A toy robot's head turns 45 degrees each way on a fixed hollow post. This part closes the post, keeps the head on it, and tells the controller on which side of centre the head stands. Datum: post axis and post top, y to the rear.

- Post: 18 mm across, with a hole for one 2.6 x 8 mm screw in the middle and two keys at x ±6, 2 x 1.3 mm, 1.5 high.
- Under it lies a fixed toothed piece with a hub 23 mm across, 0.2 mm below the post's top. The head hangs on that.
- A leaf switch turns with the head. At centre its round knob, 3 mm across, stands behind the post, its near side 15 mm from the axis when free, z 0.8 to 3.8. It trips at 1 mm and must stay pressed while the head is left of centre.
- A 3 mm cable, already plugged at one end, leaves the post at y 5.3.
- Load: 12 N upwards when the robot is lifted by its head.
- Yearly need: 50,000.

One disc can do both jobs. It is 29 mm across, so it covers the hub below, and 2.2 mm thick. Lifting the robot bends it about the screw: roughly 6 N on each side at 11 mm gives about 4 MPa, small for acetal. Two ribs on top, either side of the screw's head, stiffen it further from front to rear, though the cable's slot cuts through the left one. From side to side the disc bears the 4 MPa alone.

The rim carries a cam. To the right of centre the knob runs clear of the disc by 0.5 mm. To the left the cam stands at a radius of 17 mm and presses it by 2 mm, as far as 56 degrees, past the end of the turn. Between them a ramp holds the knob at its 1 mm trip point when the head is centred, so one switch gives both the side and the centre.

Two keyways stop the knob from dragging the disc round. A slot 4 mm wide, open at the edge, lets the cable be laid in sideways. Acetal lets the knob slide, and every feature draws straight, so the mould needs no slides.

The model, in build123d:

```python
"""Head collar. Keeps the head and the toothed piece on the post and carries the cam of the centre switch.
x and y start at the post's axis, but z counts from the floor under the robot: the post's top is at z 139.6."""

import math
from build123d import *

DRAFT = 0.75
CLEAR = 2.9
KNOB_R = 1.5
SWITCH_TRIP = 1
SWITCH_PRESS = 2
SWITCH_GAP = 0.5


def polar(radius, degrees, centre=(0, 0)):
    return (centre[0] + radius * math.cos(math.radians(degrees)), centre[1] + radius * math.sin(math.radians(degrees)))


COLLAR_R = 14.5
COLLAR_Z = (139.6, 141.8, 145.8)
CAM_RAMP, CAM_END = 35, 146


def tan(degrees):
    return math.tan(math.radians(degrees))


def box(x0, x1, y0, y1, z0, z1):
    return Solid.make_box(abs(x1 - x0), abs(y1 - y0), abs(z1 - z0), Plane((min(x0, x1), min(y0, y1), min(z0, z1))))


def peg(x, y, z0, z1, d, draft=DRAFT):
    """A round boss or core pin, d across at z0 and thinner towards z1."""
    plane, long = Plane((x, y, z0), x_dir=(0.6, 0.8, 0), z_dir=(0, 0, z1 - z0)), abs(z1 - z0)
    return Solid.make_cone(d / 2, d / 2 - long * tan(draft), long, plane) if draft else Solid.make_cylinder(d / 2, long, plane)


def rib(x0, x1, y0, y1, z0, z1, draft=DRAFT):
    """A block of this size at z0, drafted towards z1."""
    (x0, x1), (y0, y1), less = sorted((x0, x1)), sorted((y0, y1)), abs(z1 - z0) * tan(draft)
    way = math.copysign(1, z1 - z0)
    corner = Plane((x0, y1 if way > 0 else y0, z0), x_dir=(1, 0, 0), z_dir=(0, -way, 0))
    return Solid.make_wedge(x1 - x0, abs(z1 - z0), y1 - y0, less, less, x1 - x0 - less, y1 - y0 - less, corner)


def drafted(outline, z0, z1, draft=DRAFT):
    """A solid from outline(inset) at z0, drafted towards z1."""
    return Solid.make_loft([Pos(0, 0, z0) * outline(0), Pos(0, 0, z1) * outline(abs(z1 - z0) * tan(draft))], ruled=True)


def wrap(circles, inset=0):
    """The outline of a band round circles (x, y, radius), listed anticlockwise."""
    normals = []
    for a, b in zip(circles, circles[1:] + circles[:1]):
        normals.append(math.degrees(math.atan2(b[1] - a[1], b[0] - a[0]) - math.acos((a[2] - b[2]) / math.dist(a[:2], b[:2]))))
    edges = []
    for k, (a, b) in enumerate(zip(circles, circles[1:] + circles[:1])):
        turn = (normals[k] - normals[k - 1]) % 360
        edges.append(Edge.make_three_point_arc(*(polar(a[2] - inset, normals[k - 1] + turn * f, a) for f in (0, 0.5, 1))))
        edges.append(Edge.make_line(polar(a[2] - inset, normals[k], a), polar(b[2] - inset, normals[k], b)))
    return Wire(edges)


def lobe(circles, z0, z1, inset=0, draft=DRAFT):
    """A drafted solid round circles."""
    return drafted(lambda less: wrap(circles, inset + less), z0, z1, draft)


def cut(*tools):
    add(list(tools), mode=Mode.SUBTRACT)


def centre_cam():
    """A lobe whose ramp holds the switch's knob just at its tripping point when the head is centred."""
    high = COLLAR_R + SWITCH_GAP + SWITCH_PRESS
    touch = Vector(*polar(KNOB_R + 0.02, -90 - CAM_RAMP, (0, COLLAR_R + SWITCH_GAP + KNOB_R + SWITCH_TRIP)))
    along = Vector(*polar(1, 180 - CAM_RAMP))
    foot, crest = (touch + along * (math.sqrt(touch.dot(along) ** 2 + r * r - touch.length ** 2) - touch.dot(along)) for r in (COLLAR_R - 0.2, high))
    rest = Wire.make_polygon([polar(high, CAM_END), polar(COLLAR_R - 1.8, CAM_END), (0, COLLAR_R - 1.8), foot, crest], close=False)
    return Face(Wire([Edge.make_three_point_arc(crest, polar(high, 120), polar(high, CAM_END)), *rest.edges()]))


low, high, top = COLLAR_Z
with BuildPart() as collar:
    with BuildSketch(Plane.XY.offset(low)):
        Circle(COLLAR_R)
    extrude(amount=high - low)
    extrude(Pos(0, 0, low) * centre_cam(), 4, dir=(0, 0, 1))
    add([rib(x - 0.8, x + 0.8, -12, 10.5, high - 0.5, top) for x in (-3.9, 3.9)])
    # Screw hole, keyways, and a slot into which the harness is laid
    cut(peg(0, 0, low, top, CLEAR, 0), *[box(x - 1.05, x + 1.05, -0.7, 0.7, low, top) for x in (-6, 6)], lobe([(0, 5.3, 2), (20, 5.3, 2)], top, low - 0.01))

result = collar.part
```
